Design the insulating housing for one screw terminal. Datum: the screw's axis at the underside of a 0.8 mm current bar, y away from the core, z up.

- Poles stand at 7.5 mm pitch, in rows of eight and four.
- Rail: y = −16 to −10.5, z = −15 to −6 mm, with a pocket 6.1 × 2.7 × 7.6 mm deep per pole at y = −13.25. A rib at x = −3.75, 1.3 mm thick at y = 0, reaches z = −22.6 there.
- Core: earthed steel, its face at y = −17, up to z = 5.5 mm.
- Contents: the bar, with an upright 6.3 mm tab at y = −9.7, notched at its rear edge, and a solder fork at z = −13.5, which the winding's lead reaches from below; a 6.2 × 6 mm cage rising 3 mm; an M3 screw with 5.5 mm head.
- Access: ferruled 4 mm² wire from the front; 0.8 × 4 mm screwdriver (0.5 N m) and bare push-on connector from above. Soldering is done and inspected from the front, then covered.

Up to 550 V, 40 °C air. 60,000 a year; no tool above €40,000.

Rows of eight and four from one affordable tool mean a single-pole housing, moulded in V0 polyamide. One side is open: the mould's core forms the pockets from there, the metal parts slide in, and the next housing, or a plate at the row's end, closes it. Three 2.3 mm pins press into the neighbour's 2.2 mm sockets, so the row shares the screw's torque.

The 6.6 mm wide room stops the 6.2 mm cage turning. A 4.3 mm roof hole passes the screwdriver but keeps the 5.5 mm screw head in. The 5.6 × 6.5 mm wire entry narrows only in its last 2 mm, leaving room for a ferrule's collar. A rib in the tab's notch holds it when a connector is pulled off.

A peg with crushed crests grips the rail pocket. The 1.2 mm snap arm bends 0.8 mm to pass the rail, a strain of 1.5 × 1.2 × 0.8 / 9.1² = 1.7%. A post on the rib takes the screwdriver's push. Below the entry the front is open for soldering.

The part in build123d (millimetres):

```python
"""Terminal housing."""

from math import radians, tan
from build123d import *

DRAFT = 0.5
SLOPE = tan(radians(DRAFT))
CORE_W = 174
CORE_Z = 3
LIMB = CORE_W / 6
WINDOW_H = CORE_W / 2
SEAM_Z = CORE_Z + LIMB
COIL_Z = SEAM_Z + WINDOW_H / 2
TAB_W = 6.3
TAB_T = 0.8
TAB_R = 0.7
BOBBIN_H = WINDOW_H - 0.4
PITCH = 7.5
RAIL_BACK = 42
RAIL_FRONT = 47.5
RAIL_TOP = 61
RAIL_H = 9
RAIL_WALL = 1.4
POCKET_W, POCKET_L = PITCH - RAIL_WALL, RAIL_FRONT - RAIL_BACK - 2 * RAIL_WALL
POCKET_Y = (RAIL_BACK + RAIL_FRONT) / 2
RIB_HEIGHTS = ((43, 11), (46, 6), (50, 2.5), (62, 0.4))  # y from the core's middle, height over the flange of the coil's bobbin
POLE_Y, SEAT = 58, -6
POLE_Z = COIL_Z + RAIL_TOP - SEAT
WALL, SIDE_WALL, BACK_WALL = 1.2, 0.9, 1.7
STOP_WALL = 2.2  # under the cage and over the screw, for a screw that is turned past open
ROOM_W, MIDDLE = PITCH - SIDE_WALL, -SIDE_WALL / 2
BACK, TOP, BOTTOM, HEEL = -15.5, 13.2, -18.5, -8
BROW, NOSE, TOE = (4, TOP), (10.5, 7.5), (14, BOTTOM)
LEAN = (TOE[0] - NOSE[0]) / (NOSE[1] - BOTTOM)
TAB_X, TAB_Y, TAB_WINDOW, DRIVER_HOLE = -0.8, -9.7, (5, 8), 4.3  # the hole passes a 0.8 x 4 blade
NOTCH, NOTCH_Y = (1.2, 2, 0.6), -3.5
MOUTH_W, MOUTH_H, MOUTH_X = 5.6, 6.5, -0.25
FUNNEL_Y = 5  # so far in, the entry takes the collar of a DIN 46228-4 ferrule for 4 mm2
PLAY = 0.15
PEG_L, CRUSH, BARB, BARB_H, BARB_PLAY = 6, 0.04, 0.8, 3, 0.1
POST_W, POST_T = 4, 1.9  # stands on a rib of the bobbin, under the screwdriver's push
LAP, LAP_T, LAP_PLAY = 2, 0.8, 0.05  # covers the seam toward the core: 9 mm of air path from the flat tab
SOCKET_D, SOCKET_L, GRIP, PIN_LEAD = 2.2, 5.5, 0.1, 0.3
PINS = ((8.7, 4), (5.4, -7), (-12.6, 0.3))  # over the entry, under it, and in the tab's notch
COVER_PIN_L = 3
SCREW_D = 3
SCREW_L = 8
SCREW_HEAD_D = 5.5
SCREW_Z = TAB_T + SCREW_L
CAGE_L = 6
CAGE_FLOOR = 2
CAGE_ROOF = 3.2
CAGE_PLAY = 0.2
THROAT_W, OPENING = 3.2, 3  # takes 4 mm2 wire
CAGE_TOP, GUIDE = TAB_T + CAGE_PLAY + CAGE_ROOF, CAGE_L / 2 + CAGE_PLAY
FLOOR, SILL = -OPENING - CAGE_FLOOR - PLAY / 2, -(OPENING + MOUTH_H) / 2
BAY = FLOOR - STOP_WALL
WEB_Y = -4.5
WING_Z = SEAT + WALL
WING_H = 3
KEY_Y, KEY_Z, KEY_L, KEY_H = TAB_Y - TAB_W / 2, WING_Z + WING_H, 2.5, 4.2  # notch that anchors the flat tab


def from_open_side(outline, depth):
    """A sketch on the housing's open side, extruded away from it with draft."""
    with BuildPart() as body:
        extrude(outline, depth, dir=(-1, 0, 0))
        draft(body.faces().filter_by(Axis.X, reverse=True), Plane((ROOM_W / 2, 0, 0), z_dir=(-1, 0, 0)), DRAFT)
    return body.part


def front(z, depth=0):
    """The point of a terminal's sloping front at a height, or so far behind it."""
    return NOSE[0] + LEAN * (NOSE[1] - z) - depth, z


def press_pin(length):
    with BuildPart() as pin:
        Cylinder((SOCKET_D + GRIP) / 2, length, align=(Align.CENTER, Align.CENTER, Align.MIN))
        chamfer(pin.edges().group_by(Axis.Z)[-1], PIN_LEAD)
    return pin.part


def housing_rooms():
    """The hollows of a terminal housing, all open to its +x side."""
    head, boss = SCREW_HEAD_D / 2 + CAGE_PLAY, SOCKET_D + 2 * WALL
    web_back, web_front = WEB_Y - TAB_T / 2 - PLAY, WEB_Y + TAB_T / 2 + PLAY
    rooms = [(BACK + BACK_WALL, -GUIDE - WALL, WING_Z - PLAY, TOP - WALL),  # well of the flat tab
             (-GUIDE, GUIDE, FLOOR, CAGE_TOP + OPENING + 2 * PLAY),  # guide of the cage
             (-SCREW_D / 2 - CAGE_PLAY, SCREW_D / 2 + CAGE_PLAY, 0, SCREW_Z),  # between the ledges that take the driver's push
             (-head, head, SCREW_Z - PLAY, TOP - STOP_WALL),  # room of the captive head
             (web_back, 0, -TAB_R, TAB_T + PLAY),  # seat of the bar
             (web_back, web_front, BAY, 0)]  # slot of its web
    lintel = SILL + MOUTH_H + WALL
    with BuildSketch(Plane.YZ.offset(ROOM_W / 2)) as outline:
        # Solder bay, open below, in front and behind
        with Locations((HEEL - PLAY, BAY)):
            Rectangle(TOE[0] - HEEL, -BOTTOM, align=(Align.MIN, Align.MAX))
        # Cored brow
        Polygon((GUIDE + WALL, lintel), front(lintel, WALL), front(NOSE[1] - WALL / 2, WALL), (GUIDE + WALL, TOP - STOP_WALL),
                align=None)
        # Bosses of the pins
        with Locations(*[(y - boss / 2, z) for y, z in PINS[:2]]):
            Rectangle(TOE[0], boss, align=(Align.MIN, Align.CENTER), mode=Mode.SUBTRACT)
        for y0, y1, z0, z1 in rooms:
            with Locations((y0, z0)):
                Rectangle(y1 - y0, z1 - z0, align=(Align.MIN, Align.MIN))
        with Locations((KEY_Y + KEY_L - PLAY, KEY_Z + PLAY)):  # rib in the tab's notch
            Rectangle(2 * KEY_L, KEY_H - 2 * PLAY, align=(Align.MAX, Align.MIN), mode=Mode.SUBTRACT)
    pockets = [from_open_side(face, ROOM_W) for face in outline.sketch.faces()]
    with BuildPart() as hollows:
        add(pockets)
        with Locations((MIDDLE - PITCH / 2, 0, BAY + PLAY)):  # post
            Box(POST_T, POST_W, -2 * BOTTOM, align=(Align.MIN, Align.CENTER, Align.MAX), mode=Mode.SUBTRACT)
    return hollows.part


def front_openings():
    """The wire entry, full size up to a short funnel before the cage, and the socket of the cover's pin."""
    flare = 2 * SLOPE * (TOE[0] - FUNNEL_Y)
    seat_y, seat_z = front(PINS[1][1], WALL)
    with BuildPart() as openings:
        for y, x, size in ((GUIDE - PLAY, 0, (THROAT_W, OPENING)), (FUNNEL_Y, MOUTH_X, (MOUTH_W, MOUTH_H)),
                           (TOE[0], MOUTH_X, (MOUTH_W + flare, MOUTH_H + flare))):
            with BuildSketch(Plane.XZ.offset(-y)), Locations((x, -OPENING / 2)):
                Rectangle(*size)
        loft(ruled=True)
        with BuildSketch(Plane.XZ.offset(-TOE[0])), Locations((MIDDLE, seat_z)):
            Circle(SOCKET_D / 2)
        extrude(amount=TOE[0] - seat_y + COVER_PIN_L + PIN_LEAD)
    return openings.part


def roof_openings():
    with BuildPart() as openings:
        with BuildSketch(Plane.XY.offset(TOP)):
            Circle(DRIVER_HOLE / 2)
            with Locations((TAB_X, TAB_Y)):
                Rectangle(*TAB_WINDOW)
        extrude(amount=-STOP_WALL - PLAY)
        with Locations((ROOM_W / 2, NOTCH_Y, TOP)):  # notch at the joint between poles
            Box(*NOTCH, align=(Align.MAX, Align.CENTER, Align.MAX))
    return openings.part


def on_rib(y):
    """The point on the tail of a bobbin rib that lies under a place of the terminal."""
    (y0, high), (y1, low) = RIB_HEIGHTS[-2:]
    return y, COIL_Z + BOBBIN_H / 2 + high + (low - high) * (POLE_Y + y - y0) / (y1 - y0) - POLE_Z


arm, catch, post = RAIL_FRONT - POLE_Y, SEAT - RAIL_H - BARB_PLAY, POST_W / 2
open_side, shut_side = ROOM_W / 2, ROOM_W / 2 - PITCH
hollows, pin = [housing_rooms(), front_openings(), roof_openings()], press_pin(LAP)
with BuildSketch(Plane.YZ.offset(open_side)) as outline:
    Polygon((BACK, SEAT), (HEEL, SEAT), (HEEL, BOTTOM), (-post, BOTTOM), on_rib(-post), on_rib(post), (post, BOTTOM),
            front(BOTTOM, WALL), front(SILL, WALL), front(SILL), NOSE, BROW, (BACK, TOP), align=None)
    # Snap arm that catches under the rail
    Polygon((arm, SEAT), (arm, catch), (arm - BARB, catch), (arm - BARB, catch - BARB), (arm + WALL / 3, catch - BARB_H),
            (arm + WALL, catch - BARB_H), (arm + WALL, SEAT), align=None)
body = from_open_side(outline.sketch, PITCH)
with BuildPart() as peg:  # its two crests are crushed in the rail's pocket
    x, y, crest = POCKET_W / 2 - PLAY, POCKET_L / 2 - PLAY, POCKET_L / 2 + CRUSH
    with BuildSketch(Plane.XY.offset(SEAT + PLAY)), Locations((0, POCKET_Y - POLE_Y)):
        Polygon((x, y), (0, crest), (-x, y), (-x, -y), (0, -crest), (x, -y), align=None)
    extrude(amount=-PEG_L - PLAY, taper=DRAFT)
    chamfer(peg.edges().group_by(Axis.Z)[0], PIN_LEAD)
with BuildPart() as housing:
    add([body, peg.part])
    add(hollows, mode=Mode.SUBTRACT)
    # Pins and lap on the open side; sockets and rebate for the neighbour's on the shut side
    with Locations(Plane.YZ.offset(open_side)), Locations(*PINS):
        add(pin)
    with Locations((open_side, BACK, SEAT)):
        Box(LAP - LAP_PLAY, LAP_T, TOP - SEAT, align=Align.MIN)
    with BuildSketch(Plane.YZ.offset(shut_side)), Locations(*PINS):
        Circle(SOCKET_D / 2)
    extrude(amount=SOCKET_L, mode=Mode.SUBTRACT)
    with Locations((shut_side, BACK, SEAT)):
        Box(LAP, LAP_T + LAP_PLAY, TOP - SEAT, align=Align.MIN, mode=Mode.SUBTRACT)

result = housing.part
```
